The lower rear cover of a hotel delivery robot comes off for battery work. x runs from the centre, z from the floor, d rearward from the mounting plate.
- The plate has M4 threads at x ±180, z 317 and 544.
- Fill z 84 to 567.6. The outer skin lies at d 64 in the middle and curves to d 11 at x ±197.
- A steel flange at d 7.5, z 96 to 114, free at x ±115 to ±138, can steady the lower edge.
- A flush hatch, 84 x 98 x 3 mm with 26 mm corners, is centred at z 347. It is pulled inward; fingers lift it and reach two switches behind.
- Bay air passes 35 mm holes at x ±112, z 494, the one at +x, the robot's left, with a 40 mm square fan whose lead leaves inward at z 483. Keep this air from the electronics and fingers from the fan.
- Uprights fill x ±140 to ±160, d 0 to 15.
- White outside; knocked by luggage; 3,000 a year.

A curved cover with ducts and deep screw seats, 3,000 times a year, is a job for injection moulding. I use ABS with a 3 mm wall, which takes knocks and paint.

Four wells reach down to the plate and sink the M4 heads below the skin. Two cored stalks at x ±127 hold 6 x 3 mm magnets against the steel flange, so the lower edge needs no screws.

The hatch lies in a recess with 0.8 mm of play on a ledge that it overlaps by 5 mm. The ledge takes the inward pull. A notch at the top, 20 mm wide, leaves 5 mm above the hatch to catch its edge.

Two ducts, 57 x 43 mm inside, surround the air holes and leave room for the fan. They step over the uprights, and one is notched for the lead. Each ends at 34 hexagonal cells 3 mm across, too small for a finger. A plain chevron parts the cells.

CAD program (build123d, mm):

```python
"""Service panel. y runs rearward from the robot's middle; the mounting plate's face, d 0, is at y = 206.5."""

import math
from bisect import bisect
from functools import cache
from build123d import *

ADD = Mode.ADD
CUT = Mode.SUBTRACT
X, Y, Z = Vector(1, 0, 0), Vector(0, 1, 0), Vector(0, 0, 1)
SIDES = (1, -1)  # the robot's left, then its right
FAR = 400
WALL, SEAM = 3, 0.8
TOP_Z, TOP_TILT = 1038, 24.5  # the plane of the robot's top: its height above the floor at y = 0, and its slope
BODY_ROWS = [
    (50, 0, -266, 266, 224, 45, 4.1, 3.3),
    (140, 0, -269, 270, 226, 45, 4.1, 3.3),
    (240, 0, -267, 271, 228, 45, 4.1, 3.3),
    (410, 0, -254, 271, 229, 45, 4.1, 3.3),
    (580, 0, -240, 267, 229, 45, 4.1, 3.3),
    (720, 0, -226, 260, 228, 45, 4.1, 3.3),
    (815, 4, -216.5, 252, 225.5, 45, 4.1, 3.3),
    (875, 10, -211, 238, 219, 35, 4.1, 3.3),
    (930, 17, -205.5, 190, 208, 10, 4.0, 3.5),
    (972, 22, -199.5, 140, 200, -17, 3.9, 3.7),
    (993, 24, -194, 127, 196, -28, 3.8, 3.7),
    (1013, 24.5, -184, 115, 193, -35, 3.75, 3.7),
    (1029, 24.5, -171, 99, 189, -40, 3.7, 3.6),
    (1036, 24.5, -162, 80, 185, -44, 3.6, 3.6),
    (1038, 24.5, -154, 62, 180, -46, 3.6, 3.6),
]
REAR_SEAM = [(214, 55), (218, 480, 3000), (201, 832, 10), (160, 872)]  # y, z
END_Z = 83
REAR_SPLIT_Z = 568
VENT_X, VENT_Z, VENT_PITCH = 128, (494, 751), 5.5
SERVICE_X, SERVICE_Z = 180, (317, 544)
HATCH_Z, HATCH = 347, (84, 98)
HATCH_SEAT, HATCH_LEDGE = 268, 5  # the hatch lies on a ledge all round
CASTER_Y = 172
BEAM_HALF = 42
BEAM_Z = 88
BEAM_FACE = CASTER_Y + BEAM_HALF
END_CATCH_Z = BEAM_Z + 16
REAR_CATCH_X = 127
UPRIGHT = (15, 20)
BACK_Y = 204
BACK_T = 2.5
REAR_UPRIGHT_X = 150
BACK_FACE = BACK_Y + BACK_T
FAN_X = 112
DUCT_X, DUCT, DUCT_WALL, FAN_LEAD_Z = 119, (57, 43), 1.3, -11
BRACKET_T = 2


def tan(degrees):
    return math.tan(math.radians(degrees))


def between(knots, values, at):
    """The value on a smooth curve through the given ones that never overshoots them."""
    rates = [(b - a) / (q - p) for a, b, p, q in zip(values, values[1:], knots, knots[1:])]
    slopes = [rates[0], *(2 * p * q / (p + q) if p * q > 0 else 0 for p, q in zip(rates, rates[1:])), rates[-1]]
    k = min(max(bisect(knots, at) - 1, 0), len(rates) - 1)
    h = knots[k + 1] - knots[k]
    t = (at - knots[k]) / h
    return (1 + 2 * t) * (1 - t) ** 2 * values[k] + t * (1 - t) ** 2 * h * slopes[k] + t * t * (3 - 2 * t) * values[k + 1] + t * t * (t - 1) * h * slopes[k + 1]


def on_row(row, degrees, taper=0.0):
    """A point of a row's outline, counted from the middle of the back. The sides close in toward the front by taper."""
    z, tilt, front, rear, half, mid, full_front, full_rear = row
    across, along = math.sin(math.radians(degrees)), math.cos(math.radians(degrees))
    n, depth = (full_rear, rear - mid) if along > 0 else (full_front, mid - front)
    r = (abs(across) ** n + abs(along) ** n) ** (-1 / n)
    y = mid + depth * r * along
    return Vector((half + (y - mid) * tan(taper)) * r * across, y, z + y * tan(tilt))


def ring(points):
    return Wire([Edge.make_spline(points, periodic=True, parameters=list(range(len(points) + 1)))])


BODY_RUN = [sum(math.dist((a[0], a[2]), (b[0], b[2])) for a, b in zip(BODY_ROWS[:k], BODY_ROWS[1:])) for k in range(len(BODY_ROWS))]
TURNS = range(0, 360, 9)
TOP = Plane((0, 0, TOP_Z), X, Z.rotate(Axis.X, TOP_TILT))


def on_body(run, degrees, inset=0.0, slim=0.0):
    """A point of the skin, or inset below it. slim would draw the sides in toward the middle; it is 0 for this part."""
    def point(s, a):
        row = [between(BODY_RUN, column, s) for column in zip(*BODY_ROWS)]
        row[4] -= slim * between([0, 830, 1000, 1100], [1, 1, 0.3, 0.3], row[0])
        return on_row(row, a, 0.8)
    normal = (point(run, degrees + 0.5) - point(run, degrees - 0.5)).cross(point(run + 0.5, degrees) - point(run - 0.5, degrees)).normalized()
    return point(run, degrees) + normal * inset


@cache
def body(inset=0.0, slim=0.0):
    """The whole body as one solid, with rings that crowd toward the rounded top."""
    count = 24
    runs = [BODY_RUN[-1] * (1 - 0.1 * (1 - k / count) - 0.9 * (1 - k / count) ** 2.2) for k in (0, 0.4, *range(1, count + 1))]
    rings = [[on_body(s, a, inset, slim) for a in TURNS] for s in runs]
    rings[0] = [Vector(p.X, p.Y, BODY_ROWS[0][0] - inset) for p in rings[0]]
    rings[-1] = [on_body(runs[-1], a, 0, slim) - TOP.z_dir * inset for a in TURNS]
    return Solid.make_loft([ring(points) for points in rings])


def outline(corners, grow=0.0):
    """A closed wire in the XY plane through corners (x, y) or (x, y, radius), grown outward."""
    points = [Vector(*c[:2]) for c in corners]
    hand = math.copysign(1, sum(a.cross(b).Z for a, b in zip(points, points[1:] + points[:1])))
    ends, edges = [], []
    for k, corner in enumerate(corners):
        come, go = (points[k] - points[k - 1]).normalized(), (points[(k + 1) % len(points)] - points[k]).normalized()
        turn = math.atan2(come.cross(go).Z, come.dot(go))
        p = points[k] + (come + go).cross(Z).normalized() * (hand * grow / math.cos(turn / 2))
        r = corner[2] + grow * math.copysign(1, turn * hand) if len(corner) > 2 and corner[2] else 0
        back = r * abs(math.tan(turn / 2))
        ends.append((p - come * back, p + go * back))
        if r:
            edges.append(Edge.make_three_point_arc(ends[-1][0], p + (go - come).normalized() * (r / math.cos(turn / 2) - r), ends[-1][1]))
    edges += [Edge.make_line(a[1], b[0]) for a, b in zip(ends, ends[1:] + ends[:1]) if (a[1] - b[0]).length > 1e-5]
    return Wire.combine(edges)[0]


def side_plane(x):
    """Sketch plane with y, z."""
    return Plane.YZ.offset(x)


def front_plane(y):
    """Sketch plane with x, z."""
    return Plane.XZ.offset(-y)


def prism(planes, corners, start, end, grow=0.0):
    """An outline drawn out from one plane of a family to another."""
    return Solid.extrude(planes(start) * Face(outline(corners, grow)), planes(end).origin - planes(start).origin)


def box(x0, x1, y0, y1, z0, z1):
    return Solid.make_box(abs(x1 - x0), abs(y1 - y0), abs(z1 - z0), Plane((min(x0, x1), min(y0, y1), min(z0, z1))))


def rectangle(w, h, r=0, at=(0, 0)):
    return [(at[0] + a * w / 2, at[1] + b * h / 2, r) for a, b in ((-1, -1), (1, -1), (1, 1), (-1, 1))]


def rod(at, way, d, length, end_d=None):
    plane = Plane(Vector(at), z_dir=way)
    return Solid.make_cone(d / 2, end_d / 2, length, plane) if end_d else Solid.make_cylinder(d / 2, length, plane)


def holes(plane, points, d, depth=8.0):
    """Cuts a pattern of holes to both sides of a plane, in the part that is being built."""
    with BuildSketch(plane) as pattern:
        with Locations(*points):
            Circle(d / 2)
    extrude(pattern.sketch, amount=depth, both=True, mode=CUT)


def pad(planes, corners, start, end, mode=ADD):
    """Sketches an outline and extrudes it, in the part that is being built."""
    with BuildSketch(planes(start)) as sketch:
        add(Face(outline(corners)))
    extrude(sketch.sketch, amount=abs(end - start), dir=(planes(end).origin - planes(start).origin).normalized(), mode=mode)


def cups(seats, way, length=25):
    """Cored stalks that end in a seat for a 6 x 3 magnet"""
    return [rod(p + way * 0.3, way, 8.4, length, 8.4 + 2 * length * tan(0.6)) - rod(p, way, 6.1, 3) - rod(p, way, 5.2, length + 1, 5.2 - 2 * length * tan(0.6)) for p in seats]


def wells(seats, way, inset, length=40):
    """Wells that sink M4 screw heads below the skin."""
    return [rod(Vector(p) + way * (WALL - inset), way, 9 + 1.5 * inset, length, 9 + 1.5 * inset + 2 * length * tan(1)) for p in seats]


def shell(form, region, inside=(), wall=WALL):
    """The wall of a form, as far as it lies in a region, with the bosses and ribs that stand inside it."""
    air, room = box(-500, 500, -500, 500, -100, 1400) - form(0), form(wall) - list(inside)
    return region.cut(Compound([*air.solids(), *room.solids()]))


REAR_CATCHES = [Vector(s * REAR_CATCH_X, BEAM_FACE, END_CATCH_Z) for s in SIDES]


def rear_region(z0, z1, grow=0.0):
    return prism(side_plane, [*REAR_SEAM, (FAR, REAR_SEAM[-1][1]), (FAR, REAR_SEAM[0][1])], -FAR, FAR, grow - SEAM / 2) & box(-300, 300, 0, 300, z0 - grow, z1 + grow)


def honeycomb(plane, points, across, depth):
    """Cuts a grille in the part that is being built. Its cells are hexagons"""
    with BuildSketch(plane) as cells:
        with Locations(*points):
            RegularPolygon(across / 2, 6, major_radius=False)
    extrude(cells.sketch, amount=depth, both=True, mode=CUT)


def vents(z):
    """Cuts two vents, in the part that is being built. A plain chevron that points outward parts the cells of each."""
    cells = [(VENT_PITCH * (i - abs(j) / 2), VENT_PITCH * j * math.sqrt(3) / 2) for j in range(-3, 4) for i in range(-3, 4) if i and i - abs(j) / 2 >= -3]
    honeycomb(Plane.ZX.offset(230), [(z + b, s * (VENT_X + a)) for s in SIDES for a, b in cells], 3, 45)


HANGER_Y = BACK_FACE + UPRIGHT[0]
SERVICE_SEATS = [Vector(s * SERVICE_X, BACK_FACE, z) for s in SIDES for z in SERVICE_Z]
SERVICE_PANEL_Z = (END_Z + 1, REAR_SPLIT_Z - SEAM / 2)


def ducts(tier):
    """Walls that lead a bay's air between back plate and vents, apart from the electronics. They step over the uprights"""
    z, start, end = VENT_Z[tier], BACK_FACE + 0.5, 280
    draft = (end - start) * tan(0.55)
    outer, inner = (Solid.make_loft([front_plane(y) * outline(rectangle(*DUCT, 4, (DUCT_X, z)), grow) for y, grow in zip((start, end), grows)], ruled=True) for grows in ((DUCT_WALL, DUCT_WALL + draft), (0, -draft)))
    duct = outer - inner - box(REAR_UPRIGHT_X - UPRIGHT[1] / 2 - 0.5, FAR, 0, HANGER_Y + BRACKET_T * tier + 0.5, z - 50, z + 50)
    return [duct - box(0, FAN_X, 0, start + 7, z + FAN_LEAD_Z - 3.5, z + FAN_LEAD_Z + 3.5), duct.mirror(Plane.YZ)]


def duct_room(tier):
    """Where ducts and stalks reach ahead of the rear seam."""
    return box(-155, 155, BACK_Y - 4, BACK_Y + 20, VENT_Z[1] - 30 if tier else END_CATCH_Z - 10, VENT_Z[tier] + 30)


def hatch_region(grow=0.0, start=230):
    return prism(front_plane, rectangle(*HATCH, 26, (0, HATCH_Z)), start, 300, grow)


@cache
def service_form(inset):
    return body(inset) - wells(SERVICE_SEATS, Y, inset) - hatch_region(SEAM + 0.7 * inset, HATCH_SEAT - 0.8 * inset)


def well_room():
    return box(-SERVICE_X - 9, SERVICE_X + 9, BACK_Y - 4, BACK_Y + 20, SERVICE_Z[0] - 15, SERVICE_Z[1] + 15)


with BuildPart() as part:
    add(shell(service_form, rear_region(*SERVICE_PANEL_Z) + well_room() + duct_room(0), ducts(0) + cups(REAR_CATCHES, Y, 55)))
    add(hatch_region(-HATCH_LEDGE), mode=CUT)
    pad(front_plane, rectangle(20, 20, 4, (0, HATCH_Z + HATCH[1] / 2 - HATCH_LEDGE)), 230, 300, CUT)  # finger notch
    holes(front_plane(BACK_FACE), [(p.X, p.Z) for p in SERVICE_SEATS], 4.5, 5)
    vents(VENT_Z[0])

result = part.part
```
